This bracket ends a lifting carriage's travel and carries its parking plunger. The datum is the column's front face, on the centre line, at the carriage's mid-height.

- Carriage plate: its rear face is 47 mm in front, with M8 threads 19 and 37 mm to the side, 11 mm above and below.
- Guide blocks leave 54 mm of height. Grease nipples reach 5.2 mm to the side.
- Rail: 17 mm to each side, its top 28 mm in front.
- Column: its side is 50.8 mm off centre.
- Shock absorbers above and below, set to suit: axis 45 mm behind, 67 mm to the side, 3.5 kN each.
- Plunger: M20 x 1.5, entering sideways 25 mm behind at mid-height.
- Stay within 63 mm behind the datum, to keep fingers safe from a guard.
- 60 a year.

The blow lands 92 mm behind the plate that must take it, so the bracket is one solid L milled from S355 flat bar, 40 mm high, with no weld in the load path.

Its foot is 17 mm thick and starts 9 mm off centre, beside the nipples. It passes 2 mm over the rail. Counterbores 7 mm deep keep the M8 heads 1 mm clear as well. The shock pulls the screws nearer to it with about 4.8 kN each, which suits M8.

The arm is 25 mm thick, runs 3.7 mm off the column and ends 60 mm behind the datum. The blow twists the 17 × 40 mm foot hardest: 3.5 kN × 83.5 mm = 292 N m makes about 100 MPa of shear, half of what S355 bears. A 9 mm radius eases the inner corner. The same 25 mm gives the plunger a long M20 thread.

The model, in FreeCAD:

```python
"""Stop dog. Its foot is screwed to the carriage's back, between the blocks."""

import FreeCAD as App
import Part
from FreeCAD import Vector

CLEAR = {4: 4.5, 5: 5.5, 6: 6.6, 8: 9, 10: 11, 12: 13.5}
COUNTERBORE = {4: 8, 5: 10, 6: 11, 8: 14}
RAIL_SEAT = 1
BLOCK_H = 48
DOG_H, DOG_T, DOG_Y, DOG_R, DOG_FOOT_T, DOG_FOOT_Y, DOG_GRIP = 40, 25, 67, 9, 17, 9, 10
DOG_SCREWS = [(y, s * 11) for y in (19, 37) for s in (-1, 1)]  # y, z
BUFFER_X = 45
BUFFER_LAND = 15
PARK_X = 25
PLUNGER_THREAD = 20

DOG_BACK, DOG_END = RAIL_SEAT - BLOCK_H, BUFFER_X + BUFFER_LAND
DOG_OUTLINE = [(DOG_BACK, DOG_FOOT_Y), (DOG_BACK + DOG_FOOT_T, DOG_FOOT_Y), (DOG_BACK + DOG_FOOT_T, DOG_Y - DOG_T / 2),
               (DOG_END, DOG_Y - DOG_T / 2), (DOG_END, DOG_Y + DOG_T / 2), (DOG_BACK, DOG_Y + DOG_T / 2)]

points = [Vector(x, y, -DOG_H / 2) for x, y in DOG_OUTLINE]
dog = Part.Face(Part.makePolygon(points + points[:1])).extrude(Vector(0, 0, DOG_H))

# the inner corner between foot and arm
corner = Vector(DOG_BACK + DOG_FOOT_T, DOG_Y - DOG_T / 2, 0)
dog = dog.makeFillet(DOG_R, [e for e in dog.Edges if e.CenterOfMass.distanceToPoint(corner) < 0.01])

holes = []
for y, z in DOG_SCREWS:
    face = Vector(DOG_BACK + DOG_FOOT_T, y, z)
    holes.append(Part.makeCylinder(CLEAR[8] / 2, DOG_FOOT_T, face, Vector(-1, 0, 0)))
    holes.append(Part.makeCylinder(COUNTERBORE[8] / 2, DOG_FOOT_T - DOG_GRIP, face, Vector(-1, 0, 0)))
holes.append(Part.makeCylinder(PLUNGER_THREAD / 2, DOG_T, Vector(PARK_X, DOG_Y + DOG_T / 2, 0), Vector(0, -1, 0)))  # M20 x 1.5
for hole in holes:
    dog = dog.cut(hole)

result = dog.removeSplitter()
Part.show(result)
```
